- Job: one of two pins, above and below, that join a delivery robot's wheel carrier to its suspension blocks. At the corner wheels it is also the steering pivot.
- Datum: the bearing's outer face is 0; depths run toward the carrier.
- 0 to 8 mm: inner ring of a bearing, 20 mm bore, 27.4 mm outside. At unsteered wheels, a solid block with the same bore.
- 8 to 16.5 mm: loose spacer, 20.1 mm bore, 25 mm outside.
- From 16.5 mm: aluminium carrier with a 20 mm seat 3 mm deep, then an M12 thread 18 mm deep.
- The pin must clamp this whole stack.
- Room outside the datum: 26 mm across and 9 mm high; below that, ledges pass.
- Loads: 670 N sideways at the bearing's middle in a kerb strike; 650 N pulling outward at full bump.
- Road spray.
- 600 a year.

The pin must centre a bearing, clamp a stack and take a side load 12.5 mm from the carrier. That bends the joint with 670 × 12.5 = 8.4 N m, and about 2.3 kN of preload keeps the spacer's face shut against it and the 650 N pull.

I turn it from 42CrMo4 bar and zinc plate it against spray. A 9.5 mm neck separates shank and thread, so that the thread runs out cleanly. It is the weakest section: 10 kN of preload gives 141 MPa there, which this steel bears easily.

The 19.99 mm shank slides into the bearing and reaches 2.5 mm into the carrier's seat. So the seat centres the pin, not the thread. The shank stops 0.5 mm short of the seat's floor, which leaves the clamping force to the spacer. Twelve millimetres of full thread hold in the aluminium.

The 25 mm collar stays within the 27.4 mm inner ring. With a milled 17 mm hexagon the head is 6 mm high, inside the 9 mm allowed.

CAD program (CadQuery, mm):

```python
"""Kingpin. Its origin is the face that clamps the bearing's inner ring; M12"""

import cadquery as cq

KINGPIN_RELIEF, KINGPIN_END = (-22.5, -19), -35.7


thread, shank = KINGPIN_RELIEF
pin = (
    cq.Workplane("XZ")
    .polyline([
        (0, 2), (12.5, 2), (12.5, 0), (9.995, 0),
        (9.995, shank + 0.5), (9.5, shank), (4.75, shank),
        (4.75, thread), (6, thread),
        (6, KINGPIN_END + 1.2), (4.8, KINGPIN_END), (0, KINGPIN_END),
    ])
    .close()
    .revolve(360, (0, 0, 0), (0, 1, 0))
)
hexagon = (
    cq.Workplane("XY", origin=(0, 0, 2))
    .polygon(6, 17, circumscribed=True)
    .extrude(4)
    .rotate((0, 0, 0), (0, 0, 1), 30)
)

result = pin.union(hexagon)
```
